- Last limb of a small robot arm, from elbow to turning tool. Datum: elbow axis z; x toward the tool; z = 0 faces the upper arm, which begins at z = 0.5 with a drum of radius 45 about that axis.
- Elbow hub: four 4 mm dogs at radius 9.5, at 45° and every 90°, and four M3 screws on a 14 mm circle. Its bearing's inner ring (25 mm bore) ends at z = −9 and must be clamped. A fixed housing, radius 20.8, ends at z = −10.5.
- Wrist servo: case 22.8 × 12.2, centred at y = 9.6, tabs 32 long, lead at the shaft's end. Shaft along x at y = 15.1, z = −10; tabs seat at x = 46, case back to x = 27.5. It turns a 20 mm gear from x = 57.5, which meshes with an equal one on the x axis.
- Tool end: 83.5 mm plate from x = 60 to 70, centred on the x axis, four radial 2 mm screws at x = 65, along ±y and ±z. Its key, 3 wide, 1 high and 2 long from x = 70 inward, lies midway between +y and −z.
- Back: 90 mm cap at z = −20, 83.5 mm spigot, screws at z = −15, ±90°. A like key, from z = −20 inward, lies toward −x.
- Load: 1.1 N m about the elbow, 1.2 N m across it.
- 20 a year.

A flat ring, a neck and a domed disc lead from the elbow axis to the tool's axis, all in one PA12 print.

The neck is 20 mm thick. With 3 mm walls that leaves 14 mm, enough for the servo's 12.2 mm case. The servo slides in from the disc's end. One tab drops over a 2 mm peg and the other is screwed, because the lead comes up a groove at the peg's end.

The driven web is sunk into the ring and dished to z = −11, which clears the fixed housing by 0.5 mm. A collar reaches back to clamp the bearing's inner ring.

The dogs sit in slots 4.8 mm long and 4.3 mm wide. The flanks take the torque, 1.1 / (4 × 0.0095) = 29 N a dog, and the extra length takes the print's scatter.

A 14 mm hole passes the wrist's lead; the web also has four ovals. An 84 mm bore at each open end takes the tool plate and the cap.

CAD program (CadQuery, mm):

```python
"""Forearm. 
The servo's lead goes in beside it along a groove, so the tab at that end sits on a peg."""

import math
import cadquery as cq

R, WALL = 45, 3  # ring and disc
BORE = R - WALL
FIT = 0.25  # a side, spigot in bore
GAP = 0.5  # between links that turn on each other
LEAD_IN = 0.5
SPIGOT = BORE - FIT
SPIGOT_LENGTH = 10
KEY = (1, 3, 2)  # height, width and length of the key that clocks a spigot
SEAM_HOLE = 5  # radial screw to seam
FOUR = (0, 90, 180, 270)
SHELL_HEAD_D = 4
SHELL_CLEAR = 2.2
SMALL_PILOT = 1.8
M3_CLEAR = 3.4
OVAL = (8, 15)
TAB_T = 2.5
HORN_HOLE_R = 7
WEB_FACE = 10
DRIVEN_FACE = 20
BEARING_BORE = 25
BEARING_W = 7
BEARING_LAND = 1.5
BEARING_Z = 12.5
BEARING_TOP = BEARING_Z + BEARING_W
LIP = 1.5
HOUSING_R = 20.8
HUB_FACE = BEARING_TOP + LIP + GAP  # the middle of a driven web, dished to clear the housing
DOG_R = 9.5
CROWN_RECESS_R = 12
DOG_SLOT = (4.8, 4.3)  # radial length and width: its flanks take the torque, and its length the print's scatter
LIGHT_CROWN = [(24, 2), (28, 0)]
YOKE_W = 20
NECK_W = 60
DISC_RIM, DOME_TOP, DOME_EDGE, DISC_BLEND = 70, 53, 56.6, 3.5
RING_BLEND, DOME_BLEND = 10, 3.5
ELBOW_WEB, FOREARM_OVAL_R, FOREARM_OVALS = DRIVEN_FACE - WEB_FACE - GAP, 32, (120, 180, 240, 300)  # the forearm's cavity and the openings in its web
MICRO_L = 22.8
MICRO_W = 12.2
MICRO_MID = 5.5
MICRO_BOTTOM = -18.5
MICRO_TAB_L, MICRO_HOLES = 32, [(MICRO_MID - 14, 0), (MICRO_MID + 14, 0)]
MICRO_SEAT = 46
MICRO_GROOVE = (1.5, 5.6)
MICRO_PEG_D = 2
WRIST_LEAD_HOLE, WRIST_LEAD_AT = 14, (21, 25)
MODULE = 1
TEETH = 18
GEAR_X = 57.5
GEAR_W = 4.5
GEAR_CENTRES = MODULE * TEETH + 0.1  # a little open, for printed teeth
PINION_Y = math.sqrt(GEAR_CENTRES**2 - (YOKE_W / 2) ** 2)


def polar(radius, angle):
    return radius * math.cos(math.radians(angle)), radius * math.sin(math.radians(angle))


def turned(*profile):
    """A (radius, z) outline revolved about z."""
    return cq.Workplane("XZ").polyline(profile).close().revolve(360, (0, 0, 0), (0, 1, 0))


def bored(radius, z0, z1):
    """A bore along z with a lead-in at its lower and upper mouth."""
    return turned((0, z0), (radius + LEAD_IN, z0), (radius, z0 + LEAD_IN),
                  (radius, z1 - LEAD_IN), (radius + LEAD_IN, z1), (0, z1))


def key_way(seam):
    """The way for the key on a spigot. The frame seam lies on the axis, its x toward the key and its z into the shell."""
    return (
        cq.Workplane(seam)
        .moveTo(SPIGOT, 0)
        .rect(2 * (KEY[0] + FIT), KEY[1] + 2 * FIT)
        .extrude(KEY[2] + 2 * FIT)
    )


def ovals(z, radius, angles, thickness=WALL):
    """Cable openings through a web whose underside is at z."""
    return (
        cq.Workplane("XY", origin=(0, 0, z))
        .polarArray(radius, angles[0], angles[-1] - angles[0], len(angles))
        .ellipse(OVAL[0] / 2, OVAL[1] / 2)
        .extrude(thickness)
    )


def driven_web(radius, crown):
    """In the elbow servo's frame, whose z runs down from this part's z = 10.5: a crowned web whose collar centres on the hub and bears on the bearing's inner ring."""
    back, seat, collar, land = DRIVEN_FACE + WALL, HUB_FACE + WALL, BEARING_BORE / 2 + FIT, BEARING_BORE / 2 + BEARING_LAND
    web = turned((0, HUB_FACE), (collar, HUB_FACE), (collar, BEARING_TOP), (land, BEARING_TOP), (land + 2, HUB_FACE), (HOUSING_R + GAP, HUB_FACE),
                 (HOUSING_R + 2, DRIVEN_FACE), (radius, DRIVEN_FACE), (radius, back), *[(r, back + h) for r, h in reversed(crown)],
                 (CROWN_RECESS_R, back + crown[0][1]), (CROWN_RECESS_R, seat), (0, seat))
    hub = cq.Workplane("XY", origin=(0, 0, HUB_FACE))
    horn_holes = hub.polarArray(HORN_HOLE_R, 0, 360, 4).circle(M3_CLEAR / 2).extrude(WALL)
    # a radial slot for each of a hub's dogs
    dog_slots = hub.polarArray(DOG_R, 45, 360, 4).slot2D(*DOG_SLOT).extrude(WALL)
    return web.cut(horn_holes).cut(dog_slots)


DISC_SCREWS = [
    cq.Plane((DISC_RIM - SEAM_HOLE, *polar(R + LEAD_IN, a)), (1, 0, 0), (0, *polar(1, a))) for a in FOUR
]
YOKE_CAP_SCREWS = [
    cq.Plane((*polar(R + LEAD_IN, a), SEAM_HOLE - YOKE_W), (0, 0, 1), (*polar(1, a), 0)) for a in (90, 270)
]
DISC_FLOOR = DISC_RIM - SPIGOT_LENGTH
DISC_SEAM = cq.Plane((DISC_RIM, 0, 0), (0, 1, -1), (-1, 0, 0))
CAP_SEAM = cq.Plane((0, 0, -YOKE_W), (-1, 0, 0), (0, 0, 1))


def dome(top, edge, radius, corner=0, mouth=0):
    """The disc or the room in it, revolved about x: a shallow dome from top on the axis to edge at the rim."""
    arc = cq.Edge.makeTangentArc(cq.Vector(top, 0, 0), cq.Vector(0, 1, 0), cq.Vector(edge, radius, 0))
    section = cq.Sketch().edge(arc).segment((DISC_RIM - mouth, radius))
    if mouth:
        section = section.segment((DISC_RIM, radius + mouth))
    section = section.segment((DISC_RIM, 0)).close().assemble()
    if corner:
        section = section.vertices(cq.selectors.NearestToPointSelector((edge, radius, 0))).fillet(corner)
    return cq.Workplane("XY").placeSketch(section).revolve(360, (0, 0, 0), (1, 0, 0))


def neck(x, length, wall=0):
    return (
        cq.Workplane("YZ", origin=(x, 0, -YOKE_W / 2))
        .slot2D(NECK_W - 2 * wall, YOKE_W - 2 * wall)
        .extrude(length)
    )


def yoke_skin():
    """Ring, flat neck and domed disc as one solid."""
    parting = R + 3
    disc = (
        dome(DOME_TOP, DOME_EDGE, R, DISC_BLEND)
        .union(neck(parting, DISC_FLOOR - parting))
        .edges(cq.selectors.BoxSelector(
            (parting + 1, -NECK_W / 2 - 1, -YOKE_W - 1), (DOME_EDGE, NECK_W / 2 + 1, 1), boundingbox=True))
        .fillet(DOME_BLEND)
    )
    slab = (
        cq.Workplane("XY")
        .box(3 * R, 3 * R, YOKE_W, centered=(False, True, False))
        .translate((DOME_TOP + 2 - 3 * R, 0, -YOKE_W))
    )
    return (
        cq.Workplane("XY")
        .cylinder(3 * YOKE_W, R)
        .rotate((0, 0, 0), (0, 0, 1), 180)
        .translate((0, 0, -YOKE_W / 2))
        .union(neck(0, DISC_FLOOR))
        .edges(cq.selectors.BoxSelector((0, -R, -YOKE_W - 1), (R + 1, R, 1), boundingbox=True))
        .fillet(RING_BLEND)
        .intersect(slab)
        .union(disc)
    )


WRIST_SERVO = cq.Plane((MICRO_SEAT, PINION_Y, -YOKE_W / 2), (0, -1, 0), (1, 0, 0))

skin = yoke_skin()
web = (
    driven_web(BORE + 1, LIGHT_CROWN)
    .rotate((0, 0, 0), (1, 0, 0), 180)
    .translate((0, 0, DRIVEN_FACE - ELBOW_WEB))
)
lead_hole = cq.Workplane("XY").moveTo(*WRIST_LEAD_AT).circle(WRIST_LEAD_HOLE / 2).extrude(-YOKE_W)

servo = cq.Workplane(WRIST_SERVO)
tab_room = (
    servo.moveTo(MICRO_MID, 0)
    .rect(MICRO_TAB_L + 0.8, MICRO_W + 0.8)
    .extrude(DISC_FLOOR - MICRO_SEAT)
    .edges("|X")
    .fillet(3)
)
servo_room = (
    servo.moveTo(MICRO_MID, 0)
    .rect(MICRO_L + 2 * FIT, MICRO_W + 2 * FIT)
    .extrude(-(1 - MICRO_BOTTOM))
)
gear_room = (
    servo.workplane(offset=GEAR_X - MICRO_SEAT - 1)
    .circle(MODULE * (TEETH / 2 + 2))
    .extrude(GEAR_W)
)
groove = (
    servo.moveTo(MICRO_MID - MICRO_L / 2, 0)
    .rect(2 * MICRO_GROOVE[0], MICRO_GROOVE[1])
    .extrude(-(WALL - MICRO_BOTTOM))
)
peg = servo.moveTo(*MICRO_HOLES[0]).circle(MICRO_PEG_D / 2).extrude(TAB_T)
pilot = servo.moveTo(*MICRO_HOLES[1]).circle(SMALL_PILOT / 2).extrude(-8)

piece = (
    skin.cut(bored(BORE, -YOKE_W, 0))
    .union(web)
    .cut(ovals(-ELBOW_WEB - WALL, FOREARM_OVAL_R, FOREARM_OVALS))
    .cut(lead_hole)
    .cut(dome(DOME_TOP + WALL, DISC_FLOOR, BORE, mouth=LEAD_IN))
    .cut(neck(MICRO_SEAT, DISC_FLOOR - MICRO_SEAT, WALL))
    .cut(tab_room)
    .cut(servo_room)
    .cut(gear_room)
    .cut(groove)
    .union(peg)
    .cut(pilot)
    .cut(key_way(DISC_SEAM))
    .cut(key_way(CAP_SEAM))
)

# clearance holes for countersunk screws, whose heads end flush with the skin
for place in DISC_SCREWS + YOKE_CAP_SCREWS:
    piece = piece.copyWorkplane(cq.Workplane(place)).cskHole(
        SHELL_CLEAR, SHELL_HEAD_D + 2 * LEAD_IN, 90, depth=WALL + 1 + LEAD_IN
    )

result = piece
```
